A drip tray under a cold sample room has to drain toward the front, so its rear end needs a support. 250 a year.

Datum: x from the mid-plane, y from the rear of the case, z from the bench. The support stands on a level insulating sheet, 6 thick, whose top is at z 19.5. The tray's underside is 6.0 above that sheet at y 45 and falls evenly to touch it at y 473. Near the rear the underside is flat within x ±115 and from y 31 forward; outside that the tray's sides slope up.

It carries half the tray with its water, about 5 N, and stays damp at 4 °C. The tray only rests on it and is lifted off for cleaning. The support itself is glued to the insulating sheet, so that it stays at its place when the wet tray comes off.

This is a plain strip, 200 long, 20 wide and 6 high, centred at y 45, where the gap under the tray is exactly 6.

Its length stays 15 inside the flat underside at each end, and its edges, at y 35 and 55, keep clear of the sloping rear side. The tray falls 6 in 428, so across the strip's 20 mm the height changes by 0.3. Foam takes that up by itself; a hard block would need a slanted top.

The pressure is 5 N / (200 × 20 mm²) = 1.3 kPa, little for closed-cell foam, which also takes up no water. The strip is as thick as the insulating sheet below it, so both can be cut on a steel-rule die from the same stock.

The part in CadQuery (millimetres):

```python
"""Tray rest. Lifts the drip tray's rear end."""

import cadquery as cq

T_FRAME = 1.52
FOOT_H = 12
FLOOR = FOOT_H + T_FRAME
FLOOR_PAD = 6
PAN_Z = FLOOR + FLOOR_PAD
PAN_REST_Y = 45

rest = cq.Workplane("XY", origin=(0, PAN_REST_Y, PAN_Z)).box(200, 20, FLOOR_PAD, centered=(True, True, False))

result = rest
```
